- Turns a motor's rotation into the 3 mm orbit of a tube shaker's platform, at 300 to 1,500 rpm.
- Datum: the upper end of the motor's shaft. The shaft is 8 mm across, with a flat 0.5 mm deep over its last 10 mm. The motor's pilot ends 19 mm below the datum.
- Platform bearing: 8 mm bore, 7 mm wide, from 4 to 11 mm above the datum. Other cranks set the platform's height, and it is lowered on to this part blind.
- Counterweight: 16 mm bore, 10 mm thick, its top 1 mm above the datum. It must stay opposite the throw. Its hub is 28 mm across and can be tapped.
- Load: 2.25 kg of platform and tubes, so 2.25 × 0.0015 × 157² = 83 N, turning with the shaft.
- Quantity: 1,500 a year, each to last 10,000 hours.

A 3 mm orbit needs a pin 1.5 mm off the shaft's axis. The part is turned from 11SMnPb30 bar: hub and bore on centre, then the pin in soft jaws bored 1.5 mm off centre, which repeat the throw from part to part.

- **Pin:** 7.98 mm, which leaves room for retaining compound in the bearing. At the collar it sees 83 N × 4.5 mm = 374 N mm, or about 7.5 MPa. It has no shoulder against the bearing, because the cranks set the height. A 0.6 mm chamfer guides the platform on.
- **Bore:** 8 mm and 17 mm deep, about two shaft diameters, so the side load cannot easily tilt it. Its floor stands on the shaft's end and sets the height.
- **Collar:** 20 mm across and 2 mm thick; the counterweight seats under it. Its top stays 1 mm below the bearing.
- **Cross hole:** 4.2 mm. One M4 set screw, threaded in the counterweight, passes through to the shaft's flat and keeps all three aligned.

CAD program (build123d, mm):

```python
"""Eccentric. z = 0 is the counterweight's underside; the floor of the bore stands on the shaft's end, the brief's datum, at z = 9.
The pin has no shoulder, so that the other cranks alone set the platform's height."""

from build123d import *

THROW = 1.5
PLATE_T = 8.5
PLATE_TOP = 127
MODULE_T = 4
POCKET_DEPTH = 0.5
SINK_H = 28
BEARING_BORE = 8
JOURNAL_D = BEARING_BORE - 0.02
CARRIER_T = 10
PIN_L = 6.8
FRAME_T = 10
FRAME_TOP = 62
SHAFT_D = 8
SHAFT_L = 21
HUB_D, HUB_PLAY, HUB_DROP, COLLAR_D, COLLAR_H, PIN_LEAD = 16, 0.04, 8, 20, 2, 0.6
WEIGHT_T = 10
WEIGHT_Z = 64
GAP = MODULE_T - POCKET_DEPTH
SINK_TOP = PLATE_TOP - PLATE_T - GAP
CARRIER_Z = SINK_TOP - SINK_H - CARRIER_T
MOTOR_Z = FRAME_TOP - FRAME_T
HUB_FLOOR = MOTOR_Z + SHAFT_L - WEIGHT_Z
UP = (Align.CENTER, Align.CENTER, Align.MIN)
CENTRE = [(0, 0)]


def rod(d, z0, z1, at=CENTRE):
    """Cylinders between two heights."""
    with BuildPart(mode=Mode.PRIVATE) as rods:
        with Locations(*[(x, y, min(z0, z1)) for x, y in at]):
            Cylinder(d / 2, abs(z1 - z0), align=UP)
    return rods.part


def cross_hole(d):
    """For the set screw, at half the height of a weight."""
    return Pos(0, 0, WEIGHT_T / 2) * Rot(0, 90, 0) * rod(d, 0, HUB_D)


collar = WEIGHT_T + COLLAR_H
with BuildPart() as eccentric:
    add([rod(HUB_D - HUB_PLAY, -HUB_DROP, WEIGHT_T), rod(COLLAR_D, WEIGHT_T, collar), rod(JOURNAL_D, collar, CARRIER_Z - WEIGHT_Z + PIN_L, [(THROW, 0)])])
    chamfer(eccentric.edges().sort_by(Axis.Z)[0:1] + eccentric.edges().sort_by(Axis.Z)[-1:], PIN_LEAD)
    add([rod(SHAFT_D, -HUB_DROP, HUB_FLOOR), cross_hole(4.2)], mode=Mode.SUBTRACT)

result = eccentric.part
```
